A gearmotor opens a drawer through a rack, and this is the gear on its shaft. The motor turns at 80 rpm and the drawer should move at about 84 mm/s. The force at the rack is limited to 40 N.

The rack is steel, module 1.25, 20 degrees, 10 mm wide, and its middle lies 17 mm from the motor's face. Its pitch line is nominally 10.45 mm from the shaft's axis, but folded sheet parts set that distance, and it may close up by 0.4 mm.

The shaft is 4 mm thick and 20 mm long, with a flat 1.5 mm from the axis that starts 5 mm from the face. The motor's boss, bracket and screw heads take up the first 3.7 mm. Keep within 16 mm of the axis. It runs dry, a few dozen times a day; 900 a year.

84 mm/s at 80 rpm means 63 mm a turn, so a pitch diameter of 20 mm: 16 teeth of module 1.25. At the nominal distance the teeth mesh 0.45 mm shallow, so the distance can close by 0.4 mm without jamming. I also make each tooth 0.05 mm thin.

Free-cutting brass C360 turns and hobs quickly and runs well dry on steel. The teeth are 8 mm wide, inside the rack's 10 mm, so a small side error costs nothing. At 40 N their roots see 40 / (8 × 1.25 × 0.3) = 13 MPa.

A hub 14 mm across and 8 mm long faces the motor and ends 1.3 mm short of the screw heads. It is smaller than the 16.9 mm root circle, so the hob runs out freely over it. An M3 set screw through the hub's middle bears on the shaft's flat and carries the 0.4 N m.

The model, in build123d:

```python
"""Pinion. Module 1.25, 16 involute teeth, with a set screw in its hub.

Built about the middle of its teeth, on the shaft's axis and 17 mm from the motor's face; z points toward the motor.
"""

import math
from build123d import *

UP = (0, 0, 1)
REAR = (1, 0, 0)
RIGHT = (0, 1, 0)
SIDES = (-1, 1)
ON, UNDER = (Align.CENTER, Align.CENTER, Align.MIN), (Align.CENTER, Align.CENTER, Align.MAX)
MODULE, TEETH, PINION_W, PINION_HUB, SHAFT_D, BACKLASH = 1.25, 16, 8, (14, 8), 4, 0.1


def at(x, y, z, way=UP):
    """A place whose z points along way."""
    return Plane((x, y, z), x_dir=RIGHT if abs(Vector(way).X) > 0.99 else Vector(REAR) - Vector(way) * Vector(way).X, z_dir=way).location


def holes(places, d, depth):
    """Plain holes that run from each place against its z."""
    with Locations(*places):
        Cylinder(d / 2, depth, align=UNDER, mode=Mode.SUBTRACT)


SET_SCREW = at(PINION_HUB[0] / 2, 0, (PINION_W + PINION_HUB[1]) / 2, REAR)

pitch_r = MODULE * TEETH / 2
base_r, root_r, tip_r = pitch_r * math.cos(math.radians(20)), pitch_r - 1.25 * MODULE, pitch_r + MODULE
involute = lambda r: math.sqrt(max((r / base_r) ** 2 - 1, 0)) - math.acos(min(base_r / r, 1))
half = lambda r: (math.pi * MODULE - BACKLASH) / 4 / pitch_r + involute(pitch_r) - involute(r)
flank = lambda s, r: (r * math.cos(half(r)), s * r * math.sin(half(r)))
with BuildSketch() as tooth:
    with BuildLine():
        for s in SIDES:
            ThreePointArc(*(flank(s, r) for r in (base_r, pitch_r + 0.2 * MODULE, tip_r)))
        ThreePointArc(flank(-1, tip_r), (tip_r, 0), flank(1, tip_r))
        Polyline(flank(1, base_r), flank(1, root_r - 1), flank(-1, root_r - 1), flank(-1, base_r))
    make_face()
with BuildPart() as pinion:
    with BuildSketch():
        Circle(root_r)
        with PolarLocations(0, TEETH):
            add(tooth.sketch)
    extrude(amount=PINION_W / 2, both=True)
    Cylinder(PINION_HUB[0] / 2, PINION_W / 2 + PINION_HUB[1], align=ON)
    Hole(SHAFT_D / 2)
    holes([SET_SCREW], 3, PINION_HUB[0] / 2)

result = pinion.part
```
